- Closes the rod end of an oval-bore air cylinder, feeds its air and houses its end cushion.
- Datum: front face z = 0, barrel toward +z; top face 25 mm above the axis.
- Barrel: face at z = 30, 38 x 50 mm; bore 24 x 42 mm, arcs R9 and R34.5. The piston's buffer stops at z = 35.
- Rod 12 mm; bush 16 x 12 mm, inner end at z = 6.5; snap-in rod seal 22 mm, bead 24 mm, wiper at z = -17.
- Plunger 15 mm reaches z = 7.5; its floating seal, 20.6 x 4 mm, starts at z = 24.
- Machine: 30 d11 centring, 17 mm long; flank M6 at z = 14.5, 9 mm either side of the axis.
- Four M6 screws on 26 x 39 mm, shanks 8 mm, heads 11 x 8.8 mm.
- Top: G1/8 at z = 9.5; M5 x 0.5 needle at x = 3.5, z = 21, seat 2 mm, 14.5 mm deep; 8 mm retainer above it.
- 10 bar, cushion peaks near 21 bar; stop blows of about 4.5 kN.
- 6,000 a year.

So many pockets and passages in one block, 6,000 times a year, point to die casting in A380. The die forms the corner reliefs for the screw heads and the hollows round the spigot and in the underside, with 1.5 degrees of draft on the hollows. Running fits and threads are machined.

The spigot is 0.1 mm smaller than the bore all round. Its O-ring groove leaves 1.15 mm for a 1.5 mm cord, a 23 % squeeze.

The cushion pocket is 16.5 mm round the 15 mm plunger, so its rim backs the seal to within 0.75 mm. Four narrow flutes carry air along the plunger. A 1.5 mm bypass leads trapped air to the needle. A 1 mm deep airway across the spigot's face lets fresh air reach the whole piston.

The bush goes in from the barrel side against a shoulder, and the rod seal snaps in from outside. A 32 mm collar, 0.3 mm high, is turned as the mounting seat, level with the screw heads.

The G1/8 port has a spot face 15 mm across and 0.3 mm deep, cut square to its thread, because a fitting's washer may leak at 10 bar on a top left as cast. It clears the retainer's hole by 0.2 mm. The reliefs for the screw heads nick its rim, but leave a full ring 14 mm across.

CAD program (CadQuery, mm):

```python
"""Front cap."""

import math
import cadquery as cq

WIDTH, HEIGHT, CORNER_R = 38, 50, 6
CAP_L = 30
SCREW_X, SCREW_Y = 13, 19.5
SCREW_PLACES = [(sx * SCREW_X, sy * SCREW_Y) for sx, sy in ((1, 1), (-1, 1), (-1, -1), (1, -1))]
M6 = 6
M6_CORE = 5
M6_SINK = 6.8
BORE_W, BORE_H, APEX_R = 24, 42, 9
APEX_Y = BORE_H / 2 - APEX_R
FLANK_R = (APEX_Y**2 + BORE_W**2 / 4 - APEX_R**2) / (BORE_W - 2 * APEX_R)
FLANK_X = FLANK_R - BORE_W / 2
FLANK_ANGLE = math.atan2(APEX_Y, FLANK_X)
BOSS_D = 29.9
FRONT_BOSS_L = 17
BOSS_CHAMFER = 0.5
COLLAR_D, COLLAR_L, COLLAR_R = 32, 0.3, 0.4  # turned seat at the root of the boss
RELIEF_W, RELIEF_L, RELIEF_R, RELIEF_DRAFT = 12, 8.5, 5, 2
SEAM_CHAMFER, FACE_CHAMFER = 0.3, 0.4
SCREW_HOLE_D = 8.4
SIDE_HOLE_Z, SIDE_HOLE_Y = 14.5, 9  # side mounting, M6
SIDE_THREAD_L, SIDE_HOLE_L = 9, 10.5  # as deep as the bottoming tap's tip goes, and its core hole
PORT_Z = 9.5
PORT_D = 9.728
PORT_CORE = 8.8
PORT_SINK = 10.4
PORT_THREAD_L, PORT_L, PORT_WAY_D, WAY_DEPTH = 10.5, 12, 6, 18.2  # the thread takes the studs of ISO 16030 and DIN 908 clear of its run-out
PORT_SPOT_D, PORT_SPOT_DEPTH = 15, 0.3  # sealing face of the G1/8 port
SPIGOT_L, SPIGOT_GAP, SPIGOT_CHAMFER = 5, 0.1, 0.4
INNER_Z = CAP_L + SPIGOT_L
CAP_GLAND = 1.15
CAP_GROOVE_Z = 31.5
CAP_GROOVE_W = 2
POCKET_D = 16.5
FRONT_POCKET_Z = 6.5
MOUTH_D = 18.5  # from the seal's groove to the barrel
CUSHION_GROOVE_D, CUSHION_GROOVE_Z, CUSHION_GROOVE_W = 21.2, 24, 4.5
AIRWAY_W, AIRWAY_L, AIRWAY_DEPTH, AIRWAY_DRAFT = 12, 39, 1, 10  # lets air reach the whole piston at the end of its stroke
CORE_DRAFT, CORE_R = 1.5, 0.6  # the cores leave walls of 2 against the air's pressure and round the side threads, and 1.7 at the foot of a side hole
FOOT_CORE_W, FOOT_CORE_L, FOOT_CORE_CORNER, FOOT_CORE_DEPTH = 9.4, 24, 2, 12  # pocket in the underside
TOP_CORE_D, TOP_CORE_X, TOP_CORE_Y, TOP_CORE_Z = 4.5, 2.8, 14.3, 16.5  # pocket beside the needle
FLANK_CORE_W, FLANK_CORE_CORNER, FLANK_CORE_X, FLANK_CORES = 5.1, 1.3, 15.05, [(26, 20), (8.8, 5.5)]  # stepped pockets beside the spigot: length and floor of each step
FLUTE_D, FLUTE_AT, FLUTE_ANGLE, FLUTE_Z = 4, 7.6, 35, 3.5  # four narrow air ways along the cushion pocket, which the seal's back covers
BUSH_D = 16
BUSH_L = 12
BUSH_LEAD = 0.2
ROD_HOLE_D = 12.6
SEAL_SEAT_D, SEAL_SEAT_CHAMFER = 22, 0.5
SEAL_SEAT_L, BEAD_GROOVE_D, BEAD_GROOVE_AT, BEAD_GROOVE_W = 10, 24.2, 2.5, 2
NEEDLE_X, NEEDLE_Z = 3.5, 21
RETAINER_D = 8
RETAINER_SUNK = 1
RETAINER_L = 2.2
RETAINER_LEAD = 0.3
RETAINER_DEPTH = RETAINER_SUNK + RETAINER_L
FLARE_D, FLARE_W = 8.8, 0.8  # groove in the cap that the retainer's rim is flared into
NEEDLE_BORE_D, NEEDLE_BORE_DEPTH, NEEDLE_BORE_LEAD = 6.5, 7.8, 0.2
NEEDLE_THREAD, NEEDLE_PITCH, NEEDLE_THREAD_DEPTH = 5, 0.5, 13.7  # as deep as the tap's tip goes
NEEDLE_CORE = NEEDLE_THREAD - NEEDLE_PITCH
SEAT_D, SEAT_DEPTH = 2, 14.5
BYPASS_D, BYPASS_DEPTH, BYPASS_MOUTH_D, BYPASS_MOUTH_Z = 1.5, 12.5, 3, 29.5


def tan(degrees):
    return math.tan(math.radians(degrees))


def drill_point(d, angle=140):
    return d / 2 / tan(angle / 2)


def cylinder(d, z, length, places=((0, 0),)):
    """Upright cylinders that stand on z."""
    return cq.Workplane("XY", origin=(0, 0, z)).pushPoints(list(places)).circle(d / 2).extrude(length)


def stepped_hole(steps):
    """A hole down from z = 0, through (diameter, depth) points."""
    outline = [(0, 0), *[(d / 2, -depth) for d, depth in steps]]
    if steps[-1][0]:
        outline.append((0, -steps[-1][1]))
    return cq.Workplane("XZ").polyline(outline).close().revolve(360, (0, 0), (0, 1)).val()


def tapped(d, sink, thread_l, core, core_l):
    """The steps of a countersunk tapped hole, down to the end of its core drill."""
    return [(sink, 0), (d, (sink - d) / 2), (d, thread_l), (core, thread_l), (core, core_l)]


def oval_corner(inset):
    """Where a flank meets an apex arc, on the oval that lies inset inside the bore."""
    r = APEX_R - inset
    return r * math.cos(FLANK_ANGLE), APEX_Y + r * math.sin(FLANK_ANGLE)


def oval(inset, z, length):
    """The bore's outline, drawn in by inset all round and extruded up from z."""
    x, y = oval_corner(inset)
    return (
        cq.Workplane("XY", origin=(0, 0, z))
        .moveTo(x, -y)
        .threePointArc((BORE_W / 2 - inset, 0), (x, y))
        .threePointArc((0, BORE_H / 2 - inset), (-x, y))
        .threePointArc((inset - BORE_W / 2, 0), (-x, -y))
        .threePointArc((0, inset - BORE_H / 2), (x, -y))
        .close()
        .extrude(length)
    )


def oval_groove(z, width, depth):
    return oval(-1, z, width).cut(oval(depth, z, width))


def port_face(x, z):
    return cq.Plane((x, HEIGHT / 2, z), (1, 0, 0), (0, 1, 0))


def side_faces():
    return [cq.Plane((s * WIDTH / 2, y, SIDE_HOLE_Z), (0, 1, 0), (s, 0, 0)) for s in (1, -1) for y in (SIDE_HOLE_Y, -SIDE_HOLE_Y)]


def rounded_rect(width, height, corner):
    return cq.Sketch().rect(width, height).vertices().fillet(corner)


def drafted(x, y, top, floor, mouth, foot):
    """A loft from the sketch mouth at the top to the sketch foot at the floor."""
    return (
        cq.Workplane("XY", origin=(x, y, top))
        .placeSketch(mouth, foot.moved(cq.Location((0, 0, floor - top))))
        .loft()
    )


def cap_reliefs():
    """The room for the four screw heads."""
    width, spread = 2 * RELIEF_W, RELIEF_L * tan(RELIEF_DRAFT)
    relief = drafted(
        0, 0, RELIEF_L, 0,
        rounded_rect(width, width, RELIEF_R),
        rounded_rect(width + 2 * spread, width + 2 * spread, RELIEF_R + spread),
    )
    return [relief.translate((sx * WIDTH / 2, sy * HEIGHT / 2, 0)) for sx in (1, -1) for sy in (1, -1)]


def cored_pocket(x, y, width, height, top, floor, corner=None):
    """A round or round-cornered pocket, with draft and a rounded floor."""
    inset = (top - floor) * tan(CORE_DRAFT)
    if corner:
        mouth = rounded_rect(width, height, corner)
        foot = rounded_rect(width - 2 * inset, height - 2 * inset, corner - inset)
    else:
        mouth = cq.Sketch().circle(width / 2)
        foot = cq.Sketch().circle(width / 2 - inset)
    return drafted(x, y, top, floor, mouth, foot).faces("<Z").edges().fillet(CORE_R)


def cap_cores(needle_x):
    """What the die leaves hollow on the barrel's side of a cap."""
    floor = INNER_Z - AIRWAY_DEPTH
    flute_x = FLUTE_AT * math.cos(math.radians(FLUTE_ANGLE))
    flute_y = FLUTE_AT * math.sin(math.radians(FLUTE_ANGLE))
    pockets = [cored_pocket(math.copysign(TOP_CORE_X, -needle_x), TOP_CORE_Y, TOP_CORE_D, TOP_CORE_D, floor, TOP_CORE_Z),
               cored_pocket(needle_x, HEIGHT / 2 - BYPASS_DEPTH, BYPASS_MOUTH_D, BYPASS_MOUTH_D, floor, BYPASS_MOUTH_Z),
               *[cored_pocket(s * FLANK_CORE_X, 0, FLANK_CORE_W, length, CAP_L + 1, z, FLANK_CORE_CORNER) for s in (1, -1) for length, z in FLANK_CORES],
               *[cored_pocket(sx * flute_x, sy * flute_y, FLUTE_D, FLUTE_D, INNER_Z + 1, FLUTE_Z) for sx in (1, -1) for sy in (1, -1)]]
    inset = (AIRWAY_DEPTH + 1) * tan(AIRWAY_DRAFT)
    cores = drafted(
        0, 0, INNER_Z + 1, floor,
        cq.Sketch().slot(AIRWAY_L - AIRWAY_W, AIRWAY_W, 90),
        cq.Sketch().slot(AIRWAY_L - AIRWAY_W, AIRWAY_W - 2 * inset, 90),
    )
    for pocket in pockets:
        cores = cores.union(pocket)
    return cores


def foot_core():
    underside = cq.Plane((0, -HEIGHT / 2, CAP_L / 2), (1, 0, 0), (0, -1, 0))
    pocket = cored_pocket(0, 0, FOOT_CORE_W, FOOT_CORE_L, 0, -FOOT_CORE_DEPTH, FOOT_CORE_CORNER)
    return pocket.val().moved(cq.Location(underside))


def cap(boss_l, pocket_z, needle_x):
    """What both caps share: block, boss, spigot, cushion pocket, port, throttle and mounting holes."""
    side_hole = stepped_hole([*tapped(M6, M6_SINK, SIDE_THREAD_L, M6_CORE, SIDE_HOLE_L), (0, SIDE_HOLE_L + drill_point(M6_CORE))])
    port = stepped_hole([*tapped(PORT_D, PORT_SINK, PORT_THREAD_L, PORT_CORE, PORT_L), (PORT_WAY_D, PORT_L + drill_point(PORT_CORE - PORT_WAY_D)), (PORT_WAY_D, WAY_DEPTH)])
    throttle = stepped_hole([
        (RETAINER_D + 2 * RETAINER_LEAD, 0), (RETAINER_D, RETAINER_LEAD), (RETAINER_D, RETAINER_SUNK),
        (FLARE_D, RETAINER_SUNK), (FLARE_D, RETAINER_SUNK + FLARE_W), (RETAINER_D, RETAINER_SUNK + FLARE_W), (RETAINER_D, RETAINER_DEPTH),
        (NEEDLE_BORE_D + 2 * NEEDLE_BORE_LEAD, RETAINER_DEPTH), (NEEDLE_BORE_D, RETAINER_DEPTH + NEEDLE_BORE_LEAD), (NEEDLE_BORE_D, NEEDLE_BORE_DEPTH),
        (NEEDLE_THREAD, NEEDLE_BORE_DEPTH), (NEEDLE_THREAD, NEEDLE_THREAD_DEPTH), (NEEDLE_CORE, NEEDLE_THREAD_DEPTH), (NEEDLE_CORE, SEAT_DEPTH),
        (SEAT_D, SEAT_DEPTH), (SEAT_D, WAY_DEPTH)])
    body = (
        cq.Workplane("XY")
        .box(WIDTH, HEIGHT, CAP_L, centered=(True, True, False))
        .edges("|Z").fillet(CORNER_R)
        .faces(">Z").edges().chamfer(SEAM_CHAMFER)
        .faces("<Z").edges().chamfer(FACE_CHAMFER)
    )
    for relief in cap_reliefs():
        body = body.cut(relief)
    boss = (
        cylinder(COLLAR_D, -COLLAR_L, COLLAR_L)
        .union(cylinder(BOSS_D, -boss_l, boss_l))
        .edges(cq.selectors.RadiusNthSelector(0)).edges(">Z").fillet(COLLAR_R)
        .faces("<Z").edges().chamfer(BOSS_CHAMFER)
    )
    spigot = oval(SPIGOT_GAP, CAP_L, SPIGOT_L).faces(">Z").edges().chamfer(SPIGOT_CHAMFER)
    body = (
        body.union(boss)
        .union(spigot)
        .cut(oval_groove(CAP_GROOVE_Z, CAP_GROOVE_W, CAP_GLAND))
        .cut(cap_cores(needle_x))
        .cut(foot_core())
        .cut(cylinder(POCKET_D, pocket_z, INNER_Z))
        .cut(cylinder(CUSHION_GROOVE_D, CUSHION_GROOVE_Z, CUSHION_GROOVE_W))
        .cut(cylinder(MOUTH_D, CUSHION_GROOVE_Z, INNER_Z))
        .cut(cylinder(SCREW_HOLE_D, 0, CAP_L, SCREW_PLACES))
    )
    for face in side_faces():
        body = body.cut(side_hole.moved(cq.Location(face)))
    return (
        body.cut(port.moved(cq.Location(port_face(0, PORT_Z))))
        .cut(throttle.moved(cq.Location(port_face(needle_x, NEEDLE_Z))))
        # cushion air, from the chamber to the needle
        .cut(cylinder(BYPASS_D, NEEDLE_Z, INNER_Z, [(needle_x, HEIGHT / 2 - BYPASS_DEPTH)]))
    )


shared = cap(FRONT_BOSS_L, FRONT_POCKET_Z, NEEDLE_X)
seal_seat = stepped_hole([(SEAL_SEAT_D + 2 * SEAL_SEAT_CHAMFER, 0), (SEAL_SEAT_D, SEAL_SEAT_CHAMFER), (SEAL_SEAT_D, SEAL_SEAT_L), (ROD_HOLE_D, SEAL_SEAT_L), (ROD_HOLE_D, FRONT_BOSS_L)])
boss_face = cq.Plane((0, 0, -FRONT_BOSS_L), (0, 1, 0), (0, 0, -1))
bush_seat = stepped_hole([(BUSH_D + 2 * BUSH_LEAD, 0), (BUSH_D, BUSH_LEAD), (BUSH_D, BUSH_L)])  # bush seat, H7
port_spot = cq.Workplane(port_face(0, PORT_Z)).circle(PORT_SPOT_D / 2).extrude(-PORT_SPOT_DEPTH)
front = (
    shared.cut(seal_seat.moved(cq.Location(boss_face)))
    .cut(cylinder(BEAD_GROOVE_D, BEAD_GROOVE_AT - FRONT_BOSS_L, BEAD_GROOVE_W))
    .cut(bush_seat.moved(cq.Location((0, 0, FRONT_POCKET_Z))))
    .cut(port_spot)
)

result = front
```
